- Job: closes the front and sides of the electronics cabinet on a rolling medical stand. A technician takes it off forwards, often.
- Datum: the rear panel's front face and centreline; heights are from the floor.
- Rear panel: 250.2 mm wide, with 5 mm holes for M4 screws from behind at x ±112, heights 250, 435 and 620.
- Below: cast legs up to 205, and a plinth whose rim, at 206.6, is 251.2 wide, with a front bow of 150.5 radius that ends 288.6 ahead of the datum, and corners of 50.5 radius. Its sides end 96 mm ahead of the datum; behind them there are only the legs. The rim should keep hands off the lower edge.
- Above: a tray with its underside at 663.
- Inside: chassis and ballast, 204 wide, which it must pass on its way off.
- An earth lead ends near x 112, height 275.
- Knocks from beds, daily disinfectant; 150 a year.

One wrapped sheet does this without tooling: 1.9 mm aluminium 5052, cut by laser, with flanges bent on the brake and the front rolled. It weighs about 1.8 kg (766 x 454 x 1.9 mm); steel would weigh nearly three times that in the technician's hands.

The outline follows the plinth 0.5 mm inside its rim: bow of 150 mm radius, corners of 50, 250.2 mm wide. So the rim, 0.9 mm below, shields the cut lower edge along the plinth, but not on the last 96 mm of each side, where the edge is bare 2.5 mm over the legs; and 0.5 mm of play in the screw holes can bring shell and rim flush. Hands wouldn't be safe from square cut edges, so all round the sheet they are rounded to 0.5 mm before coating, but not at the seven holes, whose square rims hold the pressed-in nuts and stud. The height of 454 mm leaves 2.5 mm over the rough cast legs and 1.5 under the tray, and the screws alone locate it.

Flanges 20 mm wide turn inward at the back. The opening between them is 210 mm, which passes the 204 mm chassis with 3 mm a side. Six 5.4 mm holes take pressed-in M4 nuts, so no screw shows from the front, and a 4 mm hole takes the earth stud. It is powder coated.

CAD program (CadQuery, mm):

```python
"""Cabinet shell. Its lower edge is at z = 0, 207.5 above the floor; its front points to -Y, and the rear panel's front face is at y = 103.1."""

import math
import cadquery as cq

CLINCH_HOLE = {3: 4.2, 4: 5.4}
SHEET = 1.9


def mirrored(*points):
    """Each point and its twin on the other side of x = 0."""
    return [(side * x, *rest) for x, *rest in points for side in (1, -1)]


def polar(r, angle):
    return (r * math.cos(math.radians(angle)), r * math.sin(math.radians(angle)))


COLUMN_Y = 160
COLUMN_HALF_D = 55
PANEL_Y = COLUMN_Y - COLUMN_HALF_D - SHEET
CABINET_HALF, CABINET_FRONT, CABINET_BOW_R, CABINET_CORNER_R, CABINET_FLAT = 125, -185, 150, 50, 3
SHELL_Z, SHELL_TOP, SHELL_FLANGE, BEND_R = 207.5, 661.5, 20, 2  # it hangs on its screws, 2.5 over the legs as cast and 1.5 under the tray
SHELL_SCREWS = mirrored(*[(112, z) for z in (250, 435, 620)])
SHELL_STUD = (112, 275)
SHELL_EDGE = 0.5  # radius on the cut edges, which hands can reach

BOW_ANGLE = math.degrees(math.asin((CABINET_HALF - CABINET_CORNER_R) / (CABINET_BOW_R - CABINET_CORNER_R + CABINET_FLAT * 0.9)))
BOW_CENTRE = cq.Vector(0, CABINET_FRONT + CABINET_BOW_R)
CORNER_CENTRE = (
    BOW_CENTRE
    + cq.Vector(polar(CABINET_BOW_R - CABINET_CORNER_R, BOW_ANGLE - 90))
    + cq.Vector(polar(CABINET_FLAT, BOW_ANGLE))
)
SHELL_HALF = CORNER_CENTRE.x + CABINET_CORNER_R


def cabinet_outline(back, grow=0):
    """A bow, a short flat and a round corner lead to each straight side."""
    bow, round_ = CABINET_BOW_R + grow, CABINET_CORNER_R + grow
    front_end = BOW_CENTRE + cq.Vector(polar(bow, BOW_ANGLE - 90))
    turn_start, turn_mid, turn_end = [
        CORNER_CENTRE + cq.Vector(polar(round_, angle))
        for angle in (BOW_ANGLE - 90, (BOW_ANGLE - 90) / 2, 0)
    ]
    return (
        cq.Workplane("XY")
        .moveTo(-turn_end.x, back)
        .lineTo(-turn_end.x, turn_end.y)
        .threePointArc((-turn_mid.x, turn_mid.y), (-turn_start.x, turn_start.y))
        .lineTo(-front_end.x, front_end.y)
        .threePointArc((0, CABINET_FRONT - grow), (front_end.x, front_end.y))
        .lineTo(turn_start.x, turn_start.y)
        .threePointArc((turn_mid.x, turn_mid.y), (turn_end.x, turn_end.y))
        .lineTo(turn_end.x, back)
        .close()
    )


height = SHELL_TOP - SHELL_Z
inside = cabinet_outline(PANEL_Y - SHEET, -SHEET).extrude(height).edges("|Z and >Y").fillet(BEND_R)
opening = (
    cq.Workplane("XY", origin=(0, PANEL_Y, 0))
    .rect(2 * (SHELL_HALF - SHELL_FLANGE), 4 * SHEET)
    .extrude(height)
)
shell = (
    cabinet_outline(PANEL_Y)
    .extrude(height)
    .edges("|Z and >Y")
    .fillet(BEND_R + SHEET)
    .cut(inside)
    .cut(opening)
)

flange_ends = shell.edges("|Z").filter(
    lambda e: e.Center().y > PANEL_Y - 2 * SHEET and abs(e.Center().x) < SHELL_HALF - SHELL_FLANGE + 1
)
shell = shell.edges("<Z or >Z").add(flange_ends).fillet(SHELL_EDGE)  # before the holes, whose rims stay square

back_plane = cq.Workplane("XZ", origin=(0, PANEL_Y, -SHELL_Z))
screw_holes = back_plane.pushPoints(SHELL_SCREWS).circle(CLINCH_HOLE[4] / 2).extrude(SHEET)
stud_hole = back_plane.pushPoints([SHELL_STUD]).circle(4 / 2).extrude(SHEET)

result = shell.cut(screw_holes).cut(stud_hole)
```
